A serving robot's wheel has its motor inside and turns round a standing axle. z = 0 is the middle of the tyre, and positive z points outward.

- Bearings: 6003 (bore 17) from z −28 to −18, 6002 (bore 15) from 17 to 26.
- A shaft seal for 17 mm runs at z −36 to −29.
- The stator's hub, bore 20, fills z −2 to 14. It is held by a 6 × 6 × 14 key to DIN 6885 and a circlip.
- Inboard, a 44 mm wide steel arm lies on top, centred on z −62. A block below it has a slot 17.04 wide and 13.8 deep, and must clamp the axle against the arm without letting it turn.
- Three 2 mm motor wires and one 2.5 mm cable must get from between bearing and stator to the inboard end, past the seal.
- Worst load: 450 N upward at z = 0, and 9 N·m of motor torque.
- 4,000 a year.

The wires cannot pass a bearing or a seal on the outside, so the axle is hollow. An 8.5 mm bore runs from the inboard end to z −9, and a slot 7 × 14 mm lets the leads out between bearing and stator.

C45 is turned from both ends. The diameters step from 17 to a 22.5 mm collar, then 20 and 15. The collar is a shoulder for the inner bearing on one side and for the stator on the other, so no spacers are needed. The bearings are to be pushed on by hand, and js6 seats miss that: a bearing's bore is 0 to −8 µm, so the fit can be 13.5 µm tight, and the force passes through the balls when the hub is fitted. Both seats are therefore g6, the usual fit for a wheel on a standing axle: 6 to 17 µm under 17 and 15 mm, and so at most 2 µm tight. The model has them in the middle of that, at 16.988 and 14.988 mm. The larger size runs on to the inboard end, because the inner bearing slides along it.

Two milled flats, 14 mm apart, stop it turning. They stand 0.2 mm proud of the clamp's 13.8 mm slot, so the screws squeeze the axle. The flats end in shoulders 44.4 mm apart, which hold the arm endways.

The flats are also the critical section: 450 N × 40 mm over 386 mm³ is 47 N/mm². The motor's 9 N·m add about 15 N/mm² of shear at the middle of the flats, which makes about 54 N/mm² together, low for C45. Blackening protects the steel and hardly changes the seats.

The part in build123d (millimetres):

```python
"""Axle."""

import math
from build123d import *

X = Vector(1, 0, 0)
Y = Vector(0, 1, 0)
SIDES = (-1, 1)  # along y: below and above the axis
LEAD_IN = 0.5
WHEEL_X = 200
SWING_X = 138
SWING_W = 44
INNER_BEARING, INNER_BEARING_Z = (17, 35, 10, 22.8), -28  # 6003: bore, outside, width, inner ring
OUTER_BEARING, OUTER_BEARING_Z = (15, 32, 9, 20.4), 17  # 6002
AXLE_END, AXLE_FLATS, AXLE_BORE, COLLAR_D, STATOR_SEAT, STATOR_Z0, STATOR_Z1 = -88, 14, 8.5, 22.5, 20, -2, 14
KEY_W, KEY_L, KEY_DEPTH, LEAD_SLOT_W, LEAD_SLOT_L = 6, 14, 3.5, 7, 14  # key to DIN 6885
AXLE_TIP = OUTER_BEARING_Z + OUTER_BEARING[2] - 0.5
AXLE_BORE_END = STATOR_Z0 - 7
SEAT_FIT = 0.012  # both bearing seats are g6, 0.006 to 0.017 under the bearing's bore, and are drawn in the middle


def tan(degrees):
    return math.tan(math.radians(degrees))


def rounded(points, closed=True):
    """Lines through corners (x, y), with an arc at each corner (x, y, radius)."""
    spots, corners = [Vector(p[0], p[1]) for p in points], []
    for k, (p, here) in enumerate(zip(points, spots)):
        if len(p) < 3:
            corners.append((here, None, here))
            continue
        back, on = (spots[k - 1] - here).normalized(), (spots[(k + 1) % len(spots)] - here).normalized()
        half = math.radians(back.get_angle(on)) / 2
        reach = p[2] / math.tan(half)
        corners.append((here + back * reach, here + (back + on).normalized() * (p[2] / math.sin(half) - p[2]), here + on * reach))
    edges = []
    for k, (start, middle, end) in enumerate(corners):
        following = corners[(k + 1) % len(corners)][0]
        if middle is not None:
            edges.append(Edge.make_three_point_arc(start, middle, end))
        if (closed or k < len(corners) - 1) and (following - end).length > 1e-6:
            edges.append(Edge.make_line(end, following))
    return edges


def shape(points, plane=Plane.XY):
    """A face with these corners, which looks along the plane's normal."""
    face = Face(Wire(rounded(points)))
    return plane * (face if face.normal_at().Z > 0 else -face)


def box_corners(x0, x1, y0, y1, r=0):
    return [(x, y, r) if r else (x, y) for x, y in ((x0, y0), (x1, y0), (x1, y1), (x0, y1))]


def facing(at, way):
    """A plane at that point, which looks that way; its x is the part's, where it can be."""
    return Plane(at, x_dir=Y if abs(Vector(way).X) > 0.9 else X, z_dir=way)


def prism(face, length, draft=0):
    way = face.normal_at() * length
    return Solid.extrude_taper(face, way, draft) if draft else Solid.extrude(face, way)


def pad(at, way, w, h, r, length, draft=0):
    """A block with round corners, which narrows by its draft as it runs that way."""
    return prism(shape(box_corners(-w / 2, w / 2, -h / 2, h / 2, r), facing(at, way)), length, draft)


def section(points):
    """Half of a round piece, with corners (radius, z), to be revolved."""
    return shape(points, Plane.XZ)


r, seat, tip, collar = (INNER_BEARING[0] - SEAT_FIT) / 2, STATOR_SEAT / 2, (OUTER_BEARING[0] - SEAT_FIT) / 2, COLLAR_D / 2
shoulder, end, bore = INNER_BEARING_Z + INNER_BEARING[2], AXLE_TIP, AXLE_BORE_END
with BuildPart() as axle:
    outside = [(r - 1, AXLE_END), (r, AXLE_END + 1), (r, shoulder), (collar, shoulder), (collar, STATOR_Z0), (seat, STATOR_Z0)]
    groove = [(seat, STATOR_Z1), (seat - 0.5, STATOR_Z1), (seat - 0.5, STATOR_Z1 + 1.3), (seat, STATOR_Z1 + 1.3)]  # to DIN 471
    nose = [(seat, OUTER_BEARING_Z - 0.4), (seat - 0.4, OUTER_BEARING_Z), (tip, OUTER_BEARING_Z), (tip, end - LEAD_IN), (tip - LEAD_IN, end), (0, end)]
    revolve(section([(0, bore + AXLE_BORE / 2 / tan(59)), (AXLE_BORE / 2, bore), (AXLE_BORE / 2, AXLE_END), *outside, *groove, *nose]), Axis.Z)
    with Locations(*[(0, s * (AXLE_FLATS / 2 + 2), SWING_X - WHEEL_X) for s in SIDES]):  # flats; the arm lies between their shoulders
        Box(20, 4, SWING_W + 0.4, mode=Mode.SUBTRACT)
    add(pad((0, seat - KEY_DEPTH, (STATOR_Z0 + STATOR_Z1) / 2), Y, KEY_W, KEY_L, KEY_W / 2, 10), mode=Mode.SUBTRACT)
    add(pad((0, 0, (shoulder + STATOR_Z0) / 2), Y, LEAD_SLOT_W, LEAD_SLOT_L, LEAD_SLOT_W / 2, 15), mode=Mode.SUBTRACT)  # the lead comes out here

result = axle.part
```
